Two of these parts, joined face to face, form the wedge-shaped middle of a robot's hollow wrist. Datum is the point where the joint's axis crosses the wrist's centre line at 35°; the mating face lies square to that line, 58 mm away. Along the joint's axis, positive inward, a bearing inner ring (150 mm bore) and another bearing's outer ring (136 mm) both lie from -6 to 2 mm, and a ring with six M3 threads on 143 mm clamps them at -6 mm and reaches in between them to -4.2 mm. In one of the two parts, a pair of 3 mm pins on that circle stands 6.3 mm deep and carries 100 N m. One pin is round; the other has a diamond head, which bears on lands 1 mm wide. A lip seal of 190 mm outside sits from -0.5 to 3 mm. The housing on the other side of the joint is 194 mm across to -3 mm, and 189.2 mm from there to -1 mm. Gears turn inside: the coupling ring, with a bore of 154 mm, is 185 mm across to 5.5 mm and 171 to 17.2 mm; an idler is 132 to 31 mm. Thinners outside, grease inside. 800 a year.

A slanted, hollow wedge is easy to cast and wasteful to mill from solid, so it is sand cast in A356 and machined at its seats. Both halves come from one pattern. Each has two ears with screw holes on one side and two with M6 threads on the other, so a half turned round meets its mate. Two 8 mm dowels line them up.

A spigot 7 mm thick sits between the two bearings and carries both. Six M3 screws pass through it. Beside their heads the wall is only 1.55 mm thick. Deep bores lead to them, four from the mating face and two from outside. These two open a way from the thinners to the grease, so their screws go in with sealant on the thread and under the head.

The tightest section lies at the wedge's thin edge. There the corner of the seal's seat comes within 1.05 mm of the mating face, and the coupling ring's groove, 6.2 mm deep at a radius of 93.2 mm, breaks through that face by 0.5 mm. Turning alone would leave a slot 1.1 mm wide and 26 mm long, and beside it a strip with a feather edge, whose crumbs could fall among the gears. So this strip is milled away from the joint's side, out to the radius of 93.2 mm, for 20° to either side of the thin edge. Where the cut ends, the metal under the groove is 2.7 mm thick. Outside the cut, the mating face keeps a rim 4.6 mm wide at the thin edge.

Each 3 mm pin carries 100 / 0.143 = 700 N. The round one presses the aluminium with 37 MPa, the diamond head with 700 / (1 x 6.3) = 111 MPa. A356 yields at about 165 MPa in temper T6, but at only some 85 MPa as cast, so the castings must be hardened to T6. Outside the seal a 2 mm skirt reaches over the joint to keep spray off the lip. A grease plug and a reamed zero hole open at the side.

CAD program (build123d, mm):

```python
"""Middle half. z runs along the wrist's centre line: the brief's datum lies at z = 92, and the mating face at z = 150.

SLANT is the joint's own frame: its origin is the datum, and its z runs inward along the joint's axis.
"""

import math
from dataclasses import dataclass, replace
from functools import cache
from build123d import *

SHOULDER_HEIGHT, SHOULDER_OFFSET = 820, 50
ARM_LENGTH, FOREARM_LENGTH, WRIST_LENGTH = 1100, 1170, 300
OBLIQUE, OBLIQUE_AT = 35, 92  # slant of the two oblique axes, and where they cross the centre line, from either end
WRIST_MIDDLE = WRIST_LENGTH / 2
SWIVEL, LEAN_BACK, DROOP, WRIST_ROLL = 23, 18, 21.2, -10
FLOOR = Location()
TURRET = Rot(0, 0, SWIVEL)
ARM = TURRET * Pos(0, -SHOULDER_OFFSET, SHOULDER_HEIGHT) * Rot(-LEAN_BACK, 0, 0)
FOREARM = ARM * Pos(0, 0, ARM_LENGTH) * Rot(LEAN_BACK + 90 + DROOP, 0, 0)
WRIST_MOUNT = Pos(0, 0, FOREARM_LENGTH)
WRIST = FOREARM * WRIST_MOUNT * Rot(0, 0, WRIST_ROLL)
HAND = WRIST * Pos(0, 0, WRIST_LENGTH) * Rot(0, 180, 0)  # the wrist, seen from its flange
SLANT = Pos(0, 0, OBLIQUE_AT) * Rot(OBLIQUE, 0, 0)  # an oblique joint, z into the wedge
FLIP = Rot(180, 0, 0)
ALONG_X = Plane.YZ.location
SEAM_RADIUS = 97
WEDGE_RADIUS, WEDGE_LIFT = 106, 20
TIE_EARS, EAR_RADIUS, EAR_HEIGHT, EAR_SEAT = [(97, 32), (84, -55)], 8, 14, 12  # ears for the screws that draw the two middle halves together
CLAMP_GAP = 0.2
JOINT_BACK = -4
JOINT_BEARING, IDLER_BEARING, JOINT_BEARING_AT = (75, 83, 8), (60, 68, 8), -6  # bore radius, outer radius, width
JOINT_SEAL, JOINT_SEAL_AT = (92.5, 95, 3.5), -0.5  # the lip seal sits in the middle half, and runs on the coupling ring's hard, ground rim
SKIRT_AT = -2.5
RING_GROOVE, IDLER_ROOM = (76.5, 86.5, 93.2, 18.5, 6.2), (66.7, 32.5)
EDGE_CUT = 20  # degrees to either side of the thin edge, over which the strip under the ring's groove is milled away
WEDGE_BORE, WEDGE_BORE_AT = 52, -8
TIE_DOWEL = (76, -5)
WEDGE_BOLTS, BEND_DOWEL, BEND_DOWEL_DEPTHS, BEND_DOWEL_BEARING = 71.5, (3, 10), (3.5, 7), 30  # depths: in the bend ring, and in the middle half
LEAD_IN, DRAFT = 0.4, 2
METRIC = {3: (0.5, 3.4, 6.5, 5.5, 2.5), 4: (0.7, 4.5, 8, 7, 3), 5: (0.8, 5.5, 10, 8.5, 4), 6: (1, 6.6, 11, 10, 5), 8: (1.25, 9, 15, 13, 6),
          10: (1.5, 11, 18, 16, 8), 12: (1.75, 13.5, 20, 18, 10), 16: (2, 17.5, 26, 24, 14), 24: (3, 26, 50, 36, 19)}


def polar(radius, angle):
    return radius * math.cos(math.radians(angle)), radius * math.sin(math.radians(angle))


def neighbours(items):
    return zip(items[-1:] + items[:-1], items, items[1:] + items[:1])


def chained(arcs):
    """The face inside a ring of arcs (start, middle, end) or corners (point,), joined by straight lines."""
    edges = []
    for _, arc, following in neighbours(arcs):
        if len(arc) == 3:
            edges.append(Edge.make_three_point_arc(*arc))
        if (Vector(arc[-1]) - Vector(following[0])).length > 1e-6:
            edges.append(Edge.make_line(arc[-1], following[0]))
    face = Face(Wire(edges))
    return face if face.normal_at().Z > 0 else -face


def belt(circles, inset=0):
    """The outline of a belt round circles (u, v, radius), anticlockwise, drawn in by inset."""

    def normal(a, b):
        return math.degrees(math.atan2(b[1] - a[1], b[0] - a[0]) - math.acos((a[2] - b[2]) / math.dist(a[:2], b[:2])))

    arcs = []
    for before, circle, after in neighbours(circles):
        start = normal(before, circle)
        wrap = (normal(circle, after) - start) % 360
        arcs.append(tuple(Vector(*circle[:2]) + polar(circle[2] - inset, start + wrap * k / 2) for k in range(3)))
    return chained(arcs)


def disc(radius):
    return Face(Wire.make_circle(radius))


def sausage(radius, width, start, end):
    """A curved strip with round ends, whose centres lie at two angles."""
    out, back = (tuple(polar(radius + side, angle) for angle in (start, (start + end) / 2, end)) for side in (width / 2, -width / 2))
    tips = [Vector(polar(radius, angle)) + polar(width / 2, angle + turn) for angle, turn in ((start, -90), (end, 90))]
    return chained([out, (out[2], tips[1], back[2]), back[::-1], (back[0], tips[0], out[0])])


def chamfered(profile):
    """The plain corners (r, z) of a profile whose corners may name a chamfer: (r, z, chamfer)."""
    points = []
    for before, corner, after in neighbours(profile):
        if len(corner) == 2:
            points.append(tuple(corner))
            continue
        for other in (before, after):
            share = corner[2] / math.dist(corner[:2], other[:2])
            points.append(tuple(corner[k] + (other[k] - corner[k]) * share for k in (0, 1)))
    return points


def half_section(profile):
    """The half section of a round piece, ready to revolve about z."""
    return Face(Wire.make_polygon([(r, 0, z) for r, z in chamfered(profile)]))


def turned(profile, at=FLOOR, mode=Mode.ADD):
    """Revolves a profile about the z of a frame."""
    return revolve(at * half_section(profile), at.z_axis, mode=mode)


def cut_seat(radius, floor, mouth, at=FLOOR):
    """Cuts a round seat with a lead-in at its mouth."""
    turned([(0, floor), (radius, floor), (radius, mouth - math.copysign(LEAD_IN, mouth - floor)), (radius + LEAD_IN, mouth), (0, mouth)], at, Mode.SUBTRACT)


def band(inner, outer, low, high, chamfer=0):
    """The profile of a plain ring."""
    return [(r, z, chamfer) if chamfer and r else (r, z) for r, z in ((inner, low), (outer, low), (outer, high), (inner, high))]


def seen_from(frame, place):
    return frame.inverse() * place


def circle_of(radius, count, z=0, start=0, flip=False):
    """Places on a bolt circle, facing +z, or -z if flipped."""
    return [Pos(*polar(radius, start + 360 * k / count), z) * (FLIP if flip else FLOOR) for k in range(count)]


def grid_of(us, vs, z=0, flip=False):
    return [Pos(u, v, z) * (FLIP if flip else FLOOR) for u in us for v in vs]


def radial(radius, angle, z):
    return Rot(0, 0, angle) * Pos(radius, 0, z) * ALONG_X


@dataclass
class Holes:
    """Like holes. Each place lies on the face, with z out of the metal."""

    places: list
    d: float
    depth: float
    flat: bool = False
    pointed: bool = False
    reamed: bool = False
    sink: float = 0
    tap: int = 0
    tap_depth: float = 0
    pitch: float = 0

    @property
    def drilled(self):
        return round(self.d - (0.2 if self.d <= 13 else 0.5), 1) if self.reamed else round(self.d, 2)


def tapped(places, size, depth, through=False, pitch=None):
    pitch = pitch or METRIC[size][0]
    return Holes(places, round(size - pitch, 1), depth if through else round(depth + 2 * pitch, 1), tap=size, tap_depth=depth, pitch=pitch)


def drill(hole_sets):
    """Cuts holes, with their threads and countersinks, into the piece that is being built."""
    cutters = []
    for holes in hole_sets:
        r = holes.d / 2
        mouth = [(r, 0)]
        if holes.sink:
            mouth = [(r, r - holes.sink / 2), (holes.sink / 2, 0)]
        if holes.tap:
            mouth = [(r, -holes.tap_depth), (holes.tap / 2, -holes.tap_depth), (holes.tap / 2, 0)]
        ledge = [(holes.drilled / 2, -holes.depth)] * (holes.pointed and holes.reamed)
        floor = [(0, -holes.depth - 0.3 * holes.drilled * holes.pointed), *ledge, (r, -holes.depth)]
        profile = floor[:1] + mouth[1:] if holes.tap_depth == holes.depth else floor + mouth
        cutter = Solid.revolve(half_section(profile + [(0, 0)]), 360, Axis.Z)
        cutters += [place * cutter for place in holes.places]
    if cutters:
        add(cutters, clean=False, mode=Mode.SUBTRACT)


@dataclass(eq=False)
class Screws:
    """A set of like screws. Each place is the seat of a head; grip is the way from there to the tapped face. A washer is (bore, outside, thickness)."""

    body: str
    frame: Location
    places: list
    d: int
    length: float
    grip: float
    standard: str = "ISO4762"
    washer: tuple = ()

    @property
    def name(self):
        kind = {"ISO4762": "Cap", "ISO7380": "Button", "ISO10642": "Countersunk", "ISO4026": "Set"}[self.standard]
        return f"{kind} screw M{self.d}x{self.length}"

    def at(self, frame=FLOOR, down=0):
        return [seen_from(frame, self.frame * place * Pos(0, 0, -down)) for place in self.places]

    def through(self, frame, start=0, end=None):
        sink = round(2.24 * self.d + 0.05, 1) if self.standard == "ISO10642" else 0
        return Holes(self.at(frame, start), METRIC[self.d][1], (end or self.grip) - start, sink=sink)

    def recess(self, frame, depth):
        d, deeper = (self.washer[1] + 1, self.washer[2]) if self.washer else (METRIC[self.d][2], 0)
        return Holes(self.at(frame, -depth), d, depth + deeper, flat=True)

    def threads(self, frame, through=0):
        depth = through or math.ceil(self.length - self.grip + 1.5 * METRIC[self.d][0])
        return tapped(self.at(frame, self.grip), self.d, depth, bool(through))


@cache
def middle_half_skin(stock=0):
    with BuildPart() as skin:
        extrude(SLANT * Pos(0, 0, JOINT_BACK - stock) * disc(SEAM_RADIUS), 160)
        extrude(Pos(0, WEDGE_LIFT, 0) * Rot(0, 0, 90) * disc(WEDGE_RADIUS), WRIST_MIDDLE + 10, mode=Mode.INTERSECT)
        for hand in (1, -1):
            for x, y in TIE_EARS:
                ear = belt([(0, 0, EAR_RADIUS), (-hand * 44, 0, EAR_RADIUS + 5)])
                extrude(Pos(hand * x, y, WRIST_MIDDLE - EAR_HEIGHT) * Rot(0, -hand * DRAFT, 0) * ear, EAR_HEIGHT + 6)
        split(bisect_by=Plane.XY.offset(WRIST_MIDDLE + stock), keep=Keep.BOTTOM)
    return skin.part


JOINT_1, JOINT_2 = WRIST * SLANT, HAND * SLANT
WEDGE_SCREWS = [Screws("middle housing", joint, circle_of(WEDGE_BOLTS, 6, 10.2), 3, 20, 10.2 - JOINT_BACK + CLAMP_GAP) for joint in (JOINT_1, JOINT_2)]
TIE_SCREWS = [Screws("middle housing", frame, [Pos(x, y, WRIST_MIDDLE - EAR_SEAT) * FLIP for x, y in TIE_EARS], 6, 25, EAR_SEAT) for frame in (WRIST, HAND)]


def zero_hole(place):
    """Axes 4, 5 and 6 stand at zero when a gauge bridges the two reamed holes on either side of the joint."""
    return Holes([place], 4, 7, reamed=True)


JOINT_SHOULDER = JOINT_BEARING_AT + JOINT_BEARING[2]
TIE_DOWELS = grid_of((-TIE_DOWEL[0], TIE_DOWEL[0]), TIE_DOWEL[1:], WRIST_MIDDLE)
TIE_HOLES = [Holes(TIE_DOWELS, 8, 11, reamed=True), replace(TIE_SCREWS[0].through(WRIST), places=[place * FLIP for place in TIE_SCREWS[0].at(WRIST, EAR_SEAT)]),
             TIE_SCREWS[1].threads(WRIST, EAR_HEIGHT + 1)]
EAR_SEATS = TIE_SCREWS[0].recess(WRIST, EAR_HEIGHT - EAR_SEAT + 1)
MIDDLE_HOLES = [WEDGE_SCREWS[0].recess(WRIST, 64), WEDGE_SCREWS[0].through(WRIST)]
BEND_DOWELS = circle_of(WEDGE_BOLTS, 2, JOINT_BACK - CLAMP_GAP, BEND_DOWEL_BEARING)
SPIGOT_DOWEL_HOLES = Holes([SLANT * place * Pos(0, 0, CLAMP_GAP) * FLIP for place in BEND_DOWELS], BEND_DOWEL[0], BEND_DOWEL_DEPTHS[1], reamed=True)
MIDDLE_PLUG = SLANT * radial(SEAM_RADIUS, 173, 43)
MIDDLE_SIDE_HOLES = [replace(tapped([MIDDLE_PLUG], 6, 9), depth=50), zero_hole(SLANT * radial(SEAM_RADIUS, 173, 11))]


@cache
def middle_half_room():
    """The cored inside."""
    with BuildPart() as room:
        extrude(Pos(0, WEDGE_BORE_AT, WRIST_MIDDLE + 5) * disc(WEDGE_BORE), -110)
        split(bisect_by=Plane(SLANT).offset(IDLER_ROOM[1] - 8))
        turned(band(0, IDLER_ROOM[0] - 2.5, JOINT_BACK - 5, IDLER_ROOM[1] - 2.5, 2), SLANT)
    return room.part


(neck, step, rim, deep, shallow), seal_floor = RING_GROOVE, JOINT_SEAL_AT + JOINT_SEAL[2]
with BuildPart() as half:
    add(middle_half_skin())
    add(middle_half_room(), mode=Mode.SUBTRACT)
    # Spigot for the joint's bearing, groove for the coupling ring, seat of the lip seal
    turned([(JOINT_BEARING[0], JOINT_BACK - 1), (SEAM_RADIUS + 1, JOINT_BACK - 1), (SEAM_RADIUS + 1, SKIRT_AT), (JOINT_SEAL[1], SKIRT_AT, LEAD_IN), (JOINT_SEAL[1], seal_floor),
            (rim, seal_floor), (rim, shallow), (step, shallow), (step, deep), (neck, deep), (neck, JOINT_SHOULDER), (JOINT_BEARING[0], JOINT_SHOULDER)], SLANT, Mode.SUBTRACT)
    cut_seat(IDLER_BEARING[1], JOINT_SHOULDER, JOINT_BACK, SLANT)
    turned(band(0, IDLER_ROOM[0], 0, IDLER_ROOM[1]), SLANT, Mode.SUBTRACT)
    # At the thin edge (90 degrees) the groove breaks through the mating face. The feather-edged strip under it is milled away, 1 mm clear of the deep groove's floor
    extrude(SLANT * Pos(0, 0, shallow) * sausage(step, 2 * (rim - step), 90 - EDGE_CUT, 90 + EDGE_CUT), deep - 1 - shallow, mode=Mode.SUBTRACT)
    drill([*TIE_HOLES, EAR_SEATS, *MIDDLE_HOLES, SPIGOT_DOWEL_HOLES, *MIDDLE_SIDE_HOLES])

result = half.part
```
